- Two of these guide a 10 kg head that is drawn by hand out of a cabinet; 200 a year.
- Datum: middle of the mounting face; heights up and down from it, in mm.
- Mounting: a shimmed sheet wall, with three M5 screws from behind at heights −75, 0 and 75. They reach 9.8 past the mounting face. The wall's rim is 105 up.
- Rail: anodised aluminium, its face 3.8 from the mounting face. A groove 16 wide and 8 deep, with 0.5 radii in its corners, has its floor 11.8 away.
- Fully raised, the rail's lower end is 79 below the datum. On assembly the rail is lowered onto the slider from above.
- Load: a 30 N sideways push on the raised head, 26 N m in all, presses the groove's floor against one end of each slider.
- One stroke of 708 mm up and down daily for five years, without grease.

Acetal runs dry on anodised aluminium, and at 200 pieces a year milling from strip beats paying for a mould.

The length is 174 mm, which leaves 18 mm below the rim. With the rail fully raised, 79 + 87 = 166 mm still overlaps. The 26 N m then acts as a couple of about 236 N over 110 mm, with one force on each slider. Spread over half the overlap and the 13.6 mm of face that the chamfers named below leave, that is about 0.2 MPa, so wear should be slow.

The section is 15.6 wide and 11.6 thick, leaving 0.2 mm to each groove wall and to its floor. Both ends taper 1.5 mm a side over 6 mm, and the running face has a 2 mm bevel at each end, so the rail finds its way on.

The running face's long edges have a 1 mm chamfer along their whole length, tapers included. Left sharp, they would meet the radii in the groove's corners 0.1 mm before the face reaches the floor, even with the slider centred, so two edges would carry the load instead of the face.

The three M5 threads go right through the strip for simple tapping. The screws end 1.8 mm below the running face.

The part in CadQuery (millimetres):

```python
"""Slider, lying on its mounting face (z = 0): the brief's heights run along x."""

import cadquery as cq

SHELL_T = 1.2
SHELL_X = 146
RAIL_X = 140
GROOVE_W = 16
GROOVE_DEPTH = 8
SLIDER_PLAY = 0.4
SLIDER_L = 174
SLIDER_PITCH = 75
SLIDER_LEAD = (6, 1.5)
SLIDER_BEVEL = 2
SLIDER_CHAMFER = 1  # clears the 0.5 radii in the groove's corners, so that the face bears on the floor
SHIM_T = 1  # picked from 0.5 to 1.5 to suit the folded shell and the head, so that the play stays as drawn
SLIDER_W, SLIDER_T = GROOVE_W - SLIDER_PLAY, SHELL_X - SHELL_T - SHIM_T - RAIL_X + GROOVE_DEPTH - SLIDER_PLAY / 2
SLIDER_HOLES = (-SLIDER_PITCH, 0, SLIDER_PITCH)


def whole(half):
    """An outline from its right half."""
    return [*half, *[(-x, y) for x, y in reversed(half)]]


x, y, (long, deep) = SLIDER_L / 2, SLIDER_W / 2, SLIDER_LEAD
bevelled = (
    cq.Workplane("XZ")
    .polyline(whole([(x, 0), (x, SLIDER_T - SLIDER_BEVEL), (x - SLIDER_BEVEL, SLIDER_T)]))
    .close()
    .extrude(SLIDER_W, both=True)
)
slider = (
    cq.Workplane("XY")
    .polyline(whole([(x - long, -y), (x, deep - y), (x, y - deep), (x - long, y)]))
    .close()
    .extrude(SLIDER_T)
    .faces(">Z")
    .edges()
    .chamfer(SLIDER_CHAMFER)  # at the ends the bevel takes its place
    .intersect(bevelled)
    .faces(">Z")
    .workplane(origin=(0, 0, SLIDER_T))
    .pushPoints([(x, 0) for x in SLIDER_HOLES])
    .hole(5)
)

result = slider
```
